Two motors of different size are hoisted by the same pattern of lug, one on each side of each motor. The heavier weighs about 170 kg. With a factor of three for snatching, one lug carries 2,500 N, straight up from a spreader beam. Each lug lies against the motor's flat side and is held by two M8 screws, 62 apart, in a level T-slot. From the screws' line, the flat side ends 10 mm higher on one motor and 12 on the other, and the housings' tops are 49 and 59 higher. On the larger motor a second slot opens 17 mm below the line and should stay uncovered. The hook needs a 24 mm eye. Motors stand in damp halls. With four lugs to a pair, that makes 6,000 a year.

The pull lies in the plane of the motor's side, so a flat plate does the job with no bend or weld. I cut it from 5 mm S235, tumble the edges and zinc plate it against damp.

The eye's centre is 66 above the screws, higher than the top of either housing, so the hook is easy to reach. Beside the eye the plate is about 48 wide, which leaves 24 x 5 mm of metal, or 21 MPa at 2,500 N. There are 10 mm above the eye.

The foot is 80 wide for the two 9 mm holes and tapers to 34 at the top. It ends 13 below the screws, which leaves the second slot open. Corners are rounded because hands and slings touch them.

The model, in CadQuery:

```python
"""Lifting lug."""

import cadquery as cq

TIE_THREAD = 8
LUG_T, LUG_W, LUG_TOP_W, LUG_EYE, LUG_PITCH = 5, 80, 34, 24, 62
LUG_FOOT, LUG_WAIST, LUG_EYE_AT, LUG_TOP = -13, 14, 66, 88  # heights above its screws
METRIC = {3: (0.5, 3.4, 5.5, 2.5), 4: (0.7, 4.5, 7, 3), 5: (0.8, 5.5, 8.5, 4), 6: (1, 6.6, 10, 5), 8: (1.25, 9, 13, 6),
          10: (1.5, 11, 16, 8), 12: (1.75, 13.5, 18, 10), 20: (2.5, 22, 30, 17)}

LUG_SIDE = [(LUG_W / 2, LUG_FOOT), (LUG_W / 2, LUG_WAIST), (LUG_TOP_W / 2, LUG_TOP)]
LUG_OUTLINE = LUG_SIDE + [(-x, y) for x, y in LUG_SIDE[::-1]]
LUG_HOLES = [(side * LUG_PITCH / 2, 0) for side in (1, -1)]

lug = (
    cq.Workplane("XY")
    .polyline(LUG_OUTLINE)
    .close()
    .extrude(LUG_T)
    .edges("|Z").edges(">>Y[1]").fillet(10)
    .edges("|Z").edges("<Y").fillet(4)
    .edges("|Z").edges(">Y").fillet(6)
    .faces(">Z").workplane(origin=(0, 0, 0))
    .pushPoints([(0, LUG_EYE_AT)])
    .hole(LUG_EYE)
    .faces(">Z").workplane(origin=(0, 0, 0))
    .pushPoints(LUG_HOLES)
    .hole(METRIC[TIE_THREAD][1])
)

result = lug
```
